Two of these brackets, side by side, hold a drone's camera gimbal on its carrier plate. With the roll axis as datum, y aft and z up, each meets an upright plate at y = 12, through which M3 screws come from the front at z 50 and 66, and the top of the level carrier at z = 35, through which M3 screws come from below at y 34 and 52. The gimbal weighs about 1 kg with its weight near z −90 and sees 3 g in any direction, so each bracket takes 15 N there; the yearly need is 80, for outdoor use.

Two faces at right angles, each with two screws, suggest a thick triangle with threads in its edges. It is cut by laser from 8 mm aluminium 6061-T6, which leaves 2.5 mm beside each M3 thread. A bent sheet angle would need nuts, and would open and close under a swinging gimbal.

Pushed fore or aft, the gimbal tips the bracket with 15 N × 125 mm = 1.9 N·m. Over the 18 mm between the carrier screws that is about 105 N, little for an M3.

The front edge is 37 mm high and the foot 48 mm long, enough to surround both screw pairs. The threads are 10 mm deep in front and 7 mm below, and don't meet. Between the two faces the corner is cut off at a slope, since it would carry nothing. The threads are drilled on a jig after cutting.

The model, in CadQuery:

```python
"""Gimbal gusset. Holds the ring plates on the carrier."""

import cadquery as cq

PITCH = {2: 0.4, 2.5: 0.45, 3: 0.5, 4: 0.7}  # ISO 261 coarse threads
RUN_OUT = 2  # pilot hole beyond a blind thread
PLATE = 2
LOWER_Z = 371
BLOCK_THREAD = 7
POST = (12, 8, 89)
DAMPER_H = 12
CARRIER_Z = LOWER_Z - POST[2] - 2 * PLATE - DAMPER_H
ROLL_Z = 233
RING_FRONT = -16
RING_GAP = 24
RING_TOP = 72
RING_SCREWS = [(x, z) for x in (-32, 32) for z in (50, 66)]
GUSSET_T, GUSSET_SCREWS, GUSSET_THREAD = 8, (34, 52), 10


def drill(plane, points, d, depth):
    """Cylinders for holes that run along the plane's normal."""
    return cq.Workplane(plane).pushPoints(points).circle(d / 2).extrude(depth)


def tap(plane, points, size, depth):
    """Blind threads, to be cut from a part."""
    pilots = drill(plane, points, size - PITCH[size], depth + RUN_OUT)
    return drill(plane, points, size, depth).union(pilots)


RING_BACK = RING_FRONT + 2 * PLATE + RING_GAP
GUSSET_LOW = CARRIER_Z + PLATE - ROLL_Z


def gusset_blank():
    end = GUSSET_SCREWS[1] + 8
    outer_corners = cq.selectors.BoxSelector(
        (-1, RING_BACK + 1, GUSSET_LOW + 1), (1, end + 1, RING_TOP + 1)
    )
    return (
        cq.Workplane("YZ")
        .polyline([
            (RING_BACK, GUSSET_LOW),
            (end, GUSSET_LOW),
            (end, GUSSET_LOW + 13),
            (RING_BACK + 16, RING_TOP),
            (RING_BACK, RING_TOP),
        ])
        .close()
        .extrude(GUSSET_T / 2, both=True)
        .edges("|X")
        .edges(outer_corners)
        .fillet(3)
    )


ring_face = cq.Plane.named("ZX", origin=(0, RING_BACK, 0))
carrier_face = cq.Plane.named("XY", origin=(0, 0, GUSSET_LOW))

result = (
    gusset_blank()
    .cut(tap(ring_face, [(z, 0) for _, z in RING_SCREWS[:2]], 3, GUSSET_THREAD))
    .cut(tap(carrier_face, [(0, y) for y in GUSSET_SCREWS], 3, BLOCK_THREAD))
)
```
